The hand knob on a transformer's cover turns a 10 kV tap switch in the oil below through this part, with up to 3 N m; it must insulate the knob from the switch and hold back oil at 0.25 bar and up to 100 °C. With heights from the cover's top face, it turns in a 22 mm bore from −9 to 3 mm, sealed by an O-ring 18 × 2.5 mm at −3 mm, and passes a 16.2 mm bore from 3 to 26 mm, whose two ends must hold it lengthwise. The knob's hub, 13 mm long with a hole 8 mm across flats and 12.1 mm along them, rests at 30 mm and slides up by 9 mm against a 31 N spring held by an M5 screw at 68 mm; the switch's rotor has a 22 mm bore from −71 to −40 mm and a 4 mm cross pin at −47 mm, parallel to the flats, and 1,500 shafts are needed a year.

Torque has to cross from a hand to live parts, so the shaft is a glass-epoxy rod, turned in three steps, with the flats milled afterwards.

The 21.9 mm part fills seal bore and rotor. Its O-ring groove has an 18 mm root, which leaves (22 − 18) / 2 = 2.0 mm for a 2.5 mm cord, a squeeze of 20 %. At 2.7 mm the shaft steps down to 16 mm. That shoulder stops 0.3 mm under the narrow bore and takes the oil's push of 0.025 × 380 = 9.5 N; a groove at 26 mm takes a clip that keeps the rotor from dropping.

From 30 mm up, the shaft is 12 mm thick with flats 7.96 mm apart, so the knob rests on a step and slides freely, yet has only 0.04 mm across the flats. The M5 thread for the spring's screw is 15 mm deep.

At the lower end, 3 N m goes into the cross pin as 3 / 0.0219 = 137 N on each side.

The part in CadQuery (millimetres):

```python
"""Switch shaft."""

import cadquery as cq

PITCH = {4: 0.7, 5: 0.8, 6: 1, 8: 1.25, 10: 1.5, 12: 1.75, 16: 2, 20: 2.5}
DRILL_POINT = 0.3  # its length, as a share of the drill's diameter
O_RING_ROOT_D = 18
O_RING_GROOVE_W = 3.4
KNOB_HUB_Z = 30
PIN_D = 4
SWITCH_NECK_TOP = 26
SWITCH_LIP_T = 23
SHAFT_D, SHAFT_END, SHAFT_TOP, SHAFT_NECK_D, DRIVE_D, DRIVE_FLATS, O_RING_Z, CROSS_PIN_Z = 21.9, -71, 68, 16, 12, 7.96, -3, -47
SHAFT_SHOULDER, SHAFT_CHAMFER, SHAFT_TAP_L, SHAFT_CORE_L = SWITCH_NECK_TOP - SWITCH_LIP_T - 0.3, 0.8, 15, 18
O_RING_GROOVE = (O_RING_ROOT_D / 2, O_RING_Z - O_RING_GROOVE_W / 2, O_RING_Z + O_RING_GROOVE_W / 2)  # radius, from, to
CLIP_GROOVE = (6, SWITCH_NECK_TOP, SWITCH_NECK_TOP + 1.35)  # for DIN 6799 12
SIDES = (-1, 1)


def turned(*corners, z=0):
    """A round piece from its half section (r, z)."""
    return cq.Workplane("XZ", origin=(0, 0, z)).polyline(corners).close().revolve(360, (0, 0), (0, 1))


def shaft_steps():
    """The shaft's outside, from its top down, without the grooves."""
    r, neck, drive, c = SHAFT_D / 2, SHAFT_NECK_D / 2, DRIVE_D / 2, SHAFT_CHAMFER
    return [(drive, SHAFT_TOP), (drive, KNOB_HUB_Z), (neck, KNOB_HUB_Z), (neck, SHAFT_SHOULDER), (r - c, SHAFT_SHOULDER), (r, SHAFT_SHOULDER - 2 * c)]


r, c = SHAFT_D / 2, SHAFT_CHAMFER
piece = turned((0, SHAFT_TOP), *shaft_steps(), (r, SHAFT_END + c), (r - c, SHAFT_END), (0, SHAFT_END))

for radius, low, high in (O_RING_GROOVE, CLIP_GROOVE):
    piece = piece.cut(cq.Workplane("XY", origin=(0, 0, low)).circle(SHAFT_D).circle(radius).extrude(high - low))

flats = (
    cq.Workplane("XY", origin=(0, 0, KNOB_HUB_Z))
    .pushPoints([(s * (DRIVE_FLATS + DRIVE_D) / 2, 0) for s in SIDES])
    .box(DRIVE_D, DRIVE_D, SHAFT_TOP, centered=(True, True, False))
)
piece = piece.cut(flats)

# tapped M5
core_d = 5 - PITCH[5]
tapped_hole = turned(
    (0, 0),
    (5 / 2, 0),
    (5 / 2, -SHAFT_TAP_L),
    (core_d / 2, -SHAFT_TAP_L),
    (core_d / 2, -SHAFT_CORE_L),
    (0, -SHAFT_CORE_L - DRILL_POINT * core_d),
    z=SHAFT_TOP,
)
piece = piece.cut(tapped_hole)

cross_pin = cq.Workplane("XZ", origin=(0, 0, CROSS_PIN_Z)).circle(PIN_D / 2).extrude(SHAFT_D, both=True)
result = piece.cut(cross_pin)
```
